This ring keeps rain and hose jets out of a mower's electronics, between a moulded tub and its screwed-on cover. From the rear axle's middle on the lawn (x back, y right, z up; third number the corner radius), the tub's wall line runs through (-424,92,20), (-368,176,30), (-300,176,12), (-254,130,12), (28,130,6.5), (28,72,6.5), (105,72,8), (105,-72,8), (28,-72,6.5), (28,-130,6.5), (-155,-130,12), (-186,-176,12), (-225,-176,7), (-237,-194,7), (-264,-194,7), (-280,-176,7), (-368,-176,30), (-424,-92,20); the groove's middle lies 2.2 mm outside it, 4.6 mm wide between lips 2.8 mm high, its floor at z=138 ahead of x=-176 and rising evenly to 165 at x=-120. A cover rib, at its lower edge 1.5 mm wide in front and 2.1 mm at the rear, stops 2.6 mm above that floor, the cover can bow between screws up to 151 mm apart, and 30,000 rings a year are needed.

The cover is a plastic shell with screws far apart, so the seal must close the joint with little force. Solid rubber would push the cover open between its screws. I use closed-cell EPDM sponge, which yields easily and does not soak up water.

The section is 4 mm wide and 4.2 mm high. In the 4.6 mm groove that leaves 0.3 mm a side for the sponge to spread. The rib squeezes it from 4.2 to 2.6 mm, or 38 percent. If the cover bows by 0.5 mm, 1.1 mm of squeeze remains, still 26 percent.

The ring is moulded in one piece to the groove's plan, including the climb from 138 to 165 mm. It therefore has no butt joint to leak, and it lies in its corners without being stretched by the person who fits it.

The model, in CadQuery:

```python
"""Main seal."""

from math import cos, tan
import cadquery as cq

SEAM_FRONT, SEAM_REAR = 138, 165
SEAM_RAMP = (-176, -120)
WALL_PATH = [(-424, 92, 20), (-368, 176, 30), (-300, 176, 12), (-254, 130, 12), (28, 130, 6.5), (28, 72, 6.5), (105, 72, 8),
             (105, -72, 8), (28, -72, 6.5), (28, -130, 6.5), (-155, -130, 12), (-186, -176, 12), (-225, -176, 7), (-237, -194, 7),
             (-264, -194, 7), (-280, -176, 7), (-368, -176, 30), (-424, -92, 20)]
SEAL_LINE = -2.2  # the seal lies just outside the wall
SEAL_W = 4
SEAL_H = 4.2


def prism(corners, z0, z1, inset=0.0):
    """The rounded outline through the corners (x, y, radius), moved inward by inset and extruded from z0 to z1."""
    spots, n = [cq.Vector(x, y) for x, y, _ in corners], len(corners)
    hand = 1 if sum(spots[i - 1].cross(spots[i]).z for i in range(n)) > 0 else -1
    turns = []
    for i, (_, _, radius) in enumerate(corners):
        a, b = (spots[i] - spots[i - 1]).normalized(), (spots[(i + 1) % n] - spots[i]).normalized()
        bend = a.cross(b).z * hand
        at = spots[i] + (b - a) * (inset / bend)
        r = radius - inset * (1 if bend > 0 else -1)
        half = a.getAngle(b) / 2
        turns.append((at - a * (r * tan(half)), at + (b - a).normalized() * (r * (1 / cos(half) - 1)), at + b * (r * tan(half))))
    path = cq.Workplane("XY", origin=(0, 0, z0)).moveTo(turns[-1][2].x, turns[-1][2].y)
    for start, middle, end in turns:
        path = path.lineTo(start.x, start.y).threePointArc((middle.x, middle.y), (end.x, end.y))
    return path.close().extrude(z1 - z0)


def frame(corners, z0, z1, outer, inner):
    return prism(corners, z0, z1, outer).cut(prism(corners, z0, z1, inner))


def seam_layer(low, high):
    """All that lies between two heights over the seam."""
    seam = [(-550, SEAM_FRONT), (SEAM_RAMP[0], SEAM_FRONT), (SEAM_RAMP[1], SEAM_REAR), (250, SEAM_REAR)]
    points = [(x, z + low) for x, z in seam] + [(x, z + high) for x, z in reversed(seam)]
    return cq.Workplane("XZ").polyline(points).close().extrude(300, both=True)


def make_main_seal():
    seal = frame(WALL_PATH, 130, 175, SEAL_LINE - SEAL_W / 2, SEAL_LINE + SEAL_W / 2)
    return seal.intersect(seam_layer(0, SEAL_H))


result = make_main_seal()
```
